This is the middle housing of a sewer camera head. Zero is its rear face on the axis, z forward, y up.

- Length 114 mm. Each end takes a 102.8 mm spigot, 7 mm long, with a 2 mm O-ring, and eight even M3 screws from 0° on radius 54.5, up to 7.3 mm deep. The rear also has a 3 mm dowel there, at 292.5°.
- An inner bulkhead, 102.2 mm across, enters from the front and rests at z = 84. Five M3 screws hold it, on radius 47 at 90, 190, 225, 315 and 350°.
- On top at z = 27: three M12 × 1 sealed buttons, 17.5 mm apart across, 5.5 mm high, not to stand proud.
- At z = 59: a display under a 16.6 × 23.6 × 3 mm pane, with two 4.6 mm square light guides 15.5 mm ahead. The display reaches y = 43.5.

Stay within 125 mm diameter. Pressure is 0.5 bar outside or 1 bar inside. The head overhangs, so keep it light; 40 a year.

The screws set the wall, not the pressure: 1 bar gives only 0.1 × 51.5 / 7 = 0.7 MPa. With a 103 mm bore for the spigots and a 117 mm outside, the wall is 7 mm. That leaves 1.5 mm inside each M3 thread and 2.5 mm outside. Aluminium 6061 keeps the overhanging head light. It is turned first, then milled.

Round walls cannot seat buttons or a pane, so from z = 12 to 84 the bore has a flat at y = 44, just above the display. The buttons' well is cut down to y = 49, which leaves 5 mm for their threads and puts their tops at 54.5, below the barrel's round. Two sloped scoops let a finger in.

The bulkhead rests on a narrow shoulder. Four lugs, 8 mm deep, take its lower screws, and the thick wall takes the top one. Shallow flutes along the sides give grip.

The part in CadQuery (millimetres):

```python
"""Head barrel. Here z = 0 lies 38 mm behind its rear face."""

import math
import cadquery as cq

PITCH = {3: 0.5, 4: 0.7, 5: 0.8, 8: 1.25}
BUTTON_M = 12
GUIDE_X = 15.5
HEAD_R = 58.5
HEAD_BACK = 30
BARREL_BACK = 38
BARREL_FRONT = 152
HEAD_FRONT = 189
HEAD_BORE_R = 51.5
TIES = 8
TIE_R = 54.5
HEAD_DOWEL = 292.5
FLUTE_R = 4
FLUTE_D = 0.6
LONG_FLUTES = (10, 170)
CHORD_Y, CHORD_BACK, CHORD_FRONT, BORE_CORNER = 44, 50, 122, 9  # the barrel's wall is thick under its controls
HEAD_BUTTON_Z, HEAD_BUTTON_PITCH, HEAD_WELL_L, HEAD_WELL_Y, HEAD_SCOOP = 65, 17.5, 22.5, 49, 4.5
HEAD_WINDOW, HEAD_WINDOW_Z, HEAD_PANE_Y, HEAD_GUIDE, HEAD_GUIDE_X = (17, 24, 4), 97, 54.3, (5, 5, 1.6), 4.5
SLED_SCREW_R, SLED_LUGS, SLED_LUG_R, SLED_LUG_T = 47, (190, 225, 315, 350), 4.5, 8  # four lugs and the thick wall carry the rim of the bulkhead, called sled here
SLED_SEAT_R = 50.5


def polar(r, angle):
    return r * math.cos(math.radians(angle)), r * math.sin(math.radians(angle))


def turned(*corners):
    """A half section revolved about z, from (r, z) corners; a third number chamfers that corner."""
    points = []
    for k, corner in enumerate(corners):
        r, z = corner[:2]
        if len(corner) == 2:
            points.append((r, z))
        else:
            for n in (corners[k - 1], corners[(k + 1) % len(corners)]):
                t = corner[2] / math.hypot(n[0] - r, n[1] - z)
                points.append((r + (n[0] - r) * t, z + (n[1] - z) * t))
    return cq.Workplane("XZ").polyline(points).close().revolve(360, (0, 0, 0), (0, 1, 0))


def tap_hole(m, grip, spare=2):
    """A blind tapped hole for a screw that goes in by grip; tap and drill each go spare pitches further. Mouth at the origin, like the hole below."""
    thread, core = grip + spare * PITCH[m], (m - PITCH[m]) / 2
    depth = thread + spare * PITCH[m]
    return turned((0, 0), (m / 2, 0), (m / 2, -thread), (core, -thread), (core, -depth), (0, -depth - core * math.tan(math.radians(20))))


def dowel_hole(d, depth):
    """Reamed to depth, with the drill's point below."""
    core = d / 2 - 0.1
    return turned((0, 0), (d / 2, 0), (d / 2, -depth), (core, -depth), (core, -depth - 1), (0, -depth - 1 - core * math.tan(math.radians(20))))


def placed(tool, plane, spots):
    """The tool at each spot of the plane."""
    return plane.pushPoints(spots).eachpoint(lambda loc: tool.val().moved(loc), True)


def above(z):
    return cq.Workplane("XY", origin=(0, 0, z))


def below(z):
    """Looks up at z; x and y keep their signs when spots are mirrored in x."""
    return cq.Workplane(cq.Plane(origin=(0, 0, z), xDir=(-1, 0, 0), normal=(0, 0, -1)))


def mirrored(spots):
    return [(-x, y) for x, y in spots]


def tie_spots():
    return [polar(TIE_R, 360 * k / TIES) for k in range(TIES)]


def sled_screws():
    """One in the barrel's thick wall, then those in its lugs."""
    return [polar(SLED_SCREW_R, a) for a in (90, *SLED_LUGS)]


def flute_spots(angles):
    return [polar(HEAD_R + FLUTE_R - FLUTE_D, a) for a in angles]


def head_top(y, z):
    """Looks down on the head's controls; x points forward."""
    return cq.Workplane("ZX", origin=(0, y, z))


def pane(plane, size, depth, spots=((0, 0),), more=0):
    return (
        plane.pushPoints(list(spots))
        .rect(size[0] + 2 * more, size[1] + 2 * more)
        .extrude(depth)
        .edges("|Y")
        .fillet(size[2] + more)
    )


def barrel_bore(radius, z, lugs=()):
    """The bore's outline, clockwise from the chord; every corner is rounded by BORE_CORNER."""
    inner = radius - BORE_CORNER  # where the centres of the roundings lie
    end = math.degrees(math.asin((CHORD_Y - BORE_CORNER) / inner))
    x = polar(inner, end)[0]
    bore = above(z).moveTo(-x, CHORD_Y).lineTo(x, CHORD_Y).tangentArcPoint(polar(radius, end), relative=False)
    reach = SLED_LUG_R + BORE_CORNER
    swing = math.degrees(math.acos((inner**2 + SLED_SCREW_R**2 - reach**2) / (2 * inner * SLED_SCREW_R)))
    for angle in sorted(lugs, reverse=True):
        lug = polar(SLED_SCREW_R, angle)
        sides = []
        for a in (angle + swing, angle - swing):
            centre = polar(inner, a)
            sides.append(tuple(p + (c - p) * SLED_LUG_R / reach for p, c in zip(lug, centre)))
        for point in (polar(radius, angle + swing), *sides, polar(radius, angle - swing)):
            bore = bore.tangentArcPoint(point, relative=False)
    return (
        bore.tangentArcPoint(polar(radius, 180 - end), relative=False)
        .tangentArcPoint((-x, CHORD_Y), relative=False)
        .close()
    )


well = HEAD_WELL_L / 2
barrel = turned((HEAD_R, BARREL_BACK, 0.3), (HEAD_R, BARREL_FRONT, 0.3), (HEAD_BORE_R, BARREL_FRONT, 0.6), (HEAD_BORE_R, CHORD_FRONT), (CHORD_Y - 1, CHORD_FRONT),
                (CHORD_Y - 1, CHORD_BACK), (HEAD_BORE_R, CHORD_BACK), (HEAD_BORE_R, BARREL_BACK, 0.6))
barrel = barrel.cut(barrel_bore(HEAD_BORE_R - 0.2, CHORD_BACK).extrude(CHORD_FRONT - SLED_LUG_T - CHORD_BACK))
barrel = barrel.cut(barrel_bore(SLED_SEAT_R, CHORD_FRONT, SLED_LUGS).extrude(-SLED_LUG_T))

# the buttons' well, with its two scoops
half = [(well, HEAD_WELL_Y), (well, HEAD_R - HEAD_SCOOP), (well + HEAD_SCOOP + 1, HEAD_R + 1)]
barrel = barrel.cut(
    cq.Workplane("ZY", origin=(0, 0, HEAD_BUTTON_Z))
    .polyline(half + mirrored(half[::-1]))
    .close()
    .extrude(HEAD_R, both=True)
)
barrel = barrel.cut(
    head_top(HEAD_WELL_Y, HEAD_BUTTON_Z)
    .pushPoints([(0, k * HEAD_BUTTON_PITCH) for k in (-1, 0, 1)])
    .circle(BUTTON_M / 2)
    .extrude(-12)
)

barrel = barrel.cut(pane(head_top(HEAD_PANE_Y, HEAD_WINDOW_Z), HEAD_WINDOW, 6))
barrel = barrel.cut(pane(head_top(HEAD_PANE_Y, HEAD_WINDOW_Z), HEAD_WINDOW, CHORD_Y - HEAD_PANE_Y, more=-1.5))
for s in (-1, 1):
    barrel = barrel.cut(pane(head_top(HEAD_PANE_Y, HEAD_WINDOW_Z), HEAD_GUIDE, 6, [(GUIDE_X, s * HEAD_GUIDE_X)]))
    barrel = barrel.cut(
        head_top(HEAD_PANE_Y, HEAD_WINDOW_Z)
        .pushPoints([(GUIDE_X, s * (HEAD_GUIDE_X - 0.5))])
        .circle(1.5)
        .extrude(CHORD_Y - HEAD_PANE_Y)
    )

barrel = barrel.cut(placed(tap_hole(3, 6), above(CHORD_FRONT), sled_screws()[:1]))
barrel = barrel.cut(above(CHORD_FRONT).pushPoints(sled_screws()[1:]).circle(1.5).extrude(-SLED_LUG_T))
for face in (above(BARREL_FRONT), below(BARREL_BACK)):
    barrel = barrel.cut(placed(tap_hole(3, 7.5), face, tie_spots()))
barrel = barrel.cut(placed(dowel_hole(3, 5), below(BARREL_BACK), mirrored([polar(TIE_R, HEAD_DOWEL)])))

# Shallow grips along the head's sides.
barrel = barrel.cut(above(HEAD_FRONT).pushPoints(flute_spots(LONG_FLUTES)).circle(FLUTE_R).extrude(HEAD_BACK - HEAD_FRONT))

result = barrel
```
